The last axis of a welding robot's wrist is driven through a small shaft between a mitre gear and a strain wave reducer. Positions run along the shaft from the point where the two gear axes cross.

The mitre gear has an 8 mm D-shaped bore, its flat 3.5 mm from the axis, and ends at 27. Two ball bearings, 8 × 16 × 5, lie at 27 to 32 and 49.5 to 54.5, with a spacer between their outer rings. A lip seal for a 10 mm shaft sits at 56.6 to 60.6 and keeps gear grease out of the reducer. The wave generator, with the same D-bore, sits at 62 to 72.5 and is clamped endwise by an M4 screw and washer.

Torque peaks at 0.96 N m, speed at 5,200 rpm, with constant reversing. The gear's mean tooth radius is 10.6 mm. 300 a year.

At peak the teeth push with 0.96 / 0.0106 = 90 N, about 19 mm ahead of the first bearing's middle. Over the 50 mm³ modulus of an 8 mm shaft that is 34 MPa, so turned C45 is ample, and it can be hardened where the seal runs.

The seal's land is 10 mm across, induction-hardened and plunge-ground, because the lip rubs at 2.7 m/s. It ends in a 20° lead-in so the lip slides on undamaged. Its back edge is also the shoulder for the second bearing.

The bearing seat is ground to 8.007 mm for a light press. Both ends are 7.98 mm, so the gear and the generator slide on, and the bearings pass the gear end freely. A flat at each end takes the torque.

The shaft stops at 72.2 mm, 0.3 mm inside the generator, so the M4 screw clamps the generator and not the shaft.

CAD program (build123d, mm):

```python
"""J6 shaft."""

import math
from typing import NamedTuple
from build123d import *

SLIP = 0.02
SHAFT_FIT = 0.007
PITCH = {3: 0.5, 4: 0.7, 5: 0.8, 6: 1, 8: 1.25, 10: 1.5, 12: 1.75, 16: 2}
TAP_DRILL = {3: 2.5, 4: 3.3, 5: 4.2, 6: 5, 8: 6.8, 10: 8.5, 12: 10.2, 16: 14}
NOSE_FACE = 58
MITRE_BACK = 24
SHAFT_D = 8
SEAL_LAND = 10
SIDES = {"+X": (1, 0, 0), "-X": (-1, 0, 0), "+Y": (0, 1, 0), "-Y": (0, -1, 0), "+Z": (0, 0, 1), "-Z": (0, 0, -1)}


def oblong(u0, u1, v0, v1, r=0):
    return [(u0, v0, r), (u1, v0, r), (u1, v1, r), (u0, v1, r)]


def spot(side, level, u=0, v=0):
    """A point of the face that looks to that side: u, v are y, z on an X face, x, z on a Y face and x, y on a Z face."""
    return {"X": (level, u, v), "Y": (u, level, v), "Z": (u, v, level)}[side[1]]


def on(side, level, u=0, v=0, turn=0):
    """A place on that face, with its z looking out."""
    return Plane(spot(side, level, u, v), (0, 1, 0) if side[1] == "X" else (1, 0, 0), SIDES[side]).location * Rot(0, 0, turn)


def sheet_plane(side, level):
    return {"X": Plane.YZ.offset(level), "Y": Plane.XZ.offset(-level), "Z": Plane.XY.offset(level)}[side[1]]


def outline(corners, plane=Plane.XY):
    """A face through corners (u, v) or (u, v, radius)."""
    points, turns = [Vector(*c[:2]) for c in corners], []
    for k, corner in enumerate(corners):
        here, r = points[k], corner[2] if len(corner) > 2 else 0
        back, ahead = (points[k - 1] - here).normalized(), (points[(k + 1) % len(points)] - here).normalized()
        half = math.radians(back.get_angle(ahead)) / 2
        turns.append([here + back * (r / math.tan(half)), here + (back + ahead).normalized() * (r / math.sin(half) - r), here + ahead * (r / math.tan(half))] if r else [here])
    edges = []
    for turn, following in zip(turns, turns[1:] + turns[:1]):
        if len(turn) > 1:
            edges.append(Edge.make_three_point_arc(*turn))
        if (following[0] - turn[-1]).length > 1e-6:
            edges.append(Edge.make_line(turn[-1], following[0]))
    return plane * Face(Wire(edges))


class Cut(NamedTuple):
    """A machined feature that starts on the face (side, level)."""
    kind: str
    side: str
    level: float
    points: list
    d: float
    depth: float
    rough: float = 0  # a bore's cored diameter
    lead: float = 0  # and its chamfer


def pocketed(side, floor, corners, height):
    return Cut("pocket", side, floor, corners, 0, height)


def tapped(side, level, points, size, depth):
    return Cut("tap", side, level, points, size, depth)


def swept(cut):
    """The solids that one feature takes away."""
    if cut.kind in ("face", "pocket", "slot", "slit"):
        return [Solid.extrude(outline(cut.points, sheet_plane(cut.side, cut.level)), Vector(SIDES[cut.side]) * cut.depth)]
    r, floor = cut.d / 2, cut.depth if cut.kind == "spot" else -cut.depth
    wall = [(r + cut.lead, 0), (r, -cut.lead), (r, floor)] if cut.lead else [(r, 0), (r, floor)]
    if cut.kind == "tap":
        wall += [(TAP_DRILL[cut.d] / 2, floor), (TAP_DRILL[cut.d] / 2, floor - 2 * PITCH[cut.d])]
    hole = Solid.revolve(outline([(0, 0), *wall, (0, wall[-1][1])], Plane.XZ), 360, Axis.Z)
    return [on(cut.side, cut.level, *p) * hole for p in cut.points]


def machine(cuts):
    """Takes the machined features out of the part that is being built: faces and bores first, then the holes."""
    for kinds in (("face", "pocket", "slot", "slit"), ("bore",), ("spot", "back", "tap", "ream"), ("drill",)):
        if tools := [solid for cut in cuts if cut.kind in kinds for solid in swept(cut)]:
            add(tools, mode=Mode.SUBTRACT)


class Turned(NamedTuple):
    """A turned section: outside and bore as (diameter, z), both with z rising."""
    outside: list
    inside: list = []


def steps(start, *lands, edge=0):
    """(diameter, z) along lands (diameter, up to z). edge chamfers both ends: positive on a shaft, negative in a bore."""
    points = []
    for d, end in lands:
        points += [(d, start), (d, end)]
        start = end
    if edge:
        (d0, z0), (d1, z1) = points[0], points[-1]
        points = [(d0 - 2 * edge, z0), (d0, z0 + abs(edge)), *points[1:-1], (d1, z1 - abs(edge)), (d1 - 2 * edge, z1)]
    return points


def spin(outside, inside=(), mode=Mode.ADD):
    """Revolves a turned section about z."""
    inside = inside or [(0, outside[0][1]), (0, outside[-1][1])]
    revolve(outline([(d / 2, z) for d, z in [*outside, *reversed(inside)]], Plane.XZ), Axis.Z, mode=mode)


BEARING_LIP = 27
NOSE_FLOOR = NOSE_FACE - 3.5


def flat(start, end):
    """The flat on a wrist shaft that a D-shaped bore takes hold of."""
    return pocketed("+X", SHAFT_D / 2 - 0.5, oblong(-9, 9, start, end, 3.5), 1)


def sealed_shaft(start, shoulder, end):
    """A mitre gear's shaft. The lip seal's land, from start to shoulder, is hardened and plunge-ground, and has a lead-in of 20 degrees (DIN 3760)."""
    seat = SHAFT_D - SLIP
    return Turned([(seat - 0.8, 11), *steps(11.4, (seat, BEARING_LIP), (SHAFT_D + SHAFT_FIT, start), (SEAL_LAND, shoulder - 1.5)), (SEAL_LAND - 1.1, shoulder),
                   *steps(shoulder, (seat, end - 0.4)), (seat - 0.8, end)])


GENERATOR = (4, 14.5)
SHORT = 0.3
J6_SHAFT_END = NOSE_FACE + GENERATOR[1] - SHORT
J6_SHAFT = sealed_shaft(NOSE_FLOOR, NOSE_FACE + GENERATOR[0], J6_SHAFT_END)
J6_SHAFT_CUTS, J6_SHAFT_TAP = [flat(7, MITRE_BACK + 0.5), flat(NOSE_FACE + 4.2, NOSE_FACE + 19)], [tapped("+Z", J6_SHAFT_END, [(0, 0)], 4, 8)]
piece = J6_SHAFT
cuts = J6_SHAFT_CUTS + J6_SHAFT_TAP

with BuildPart() as part:
    spin(*piece)
    machine(cuts)

result = part.part
```
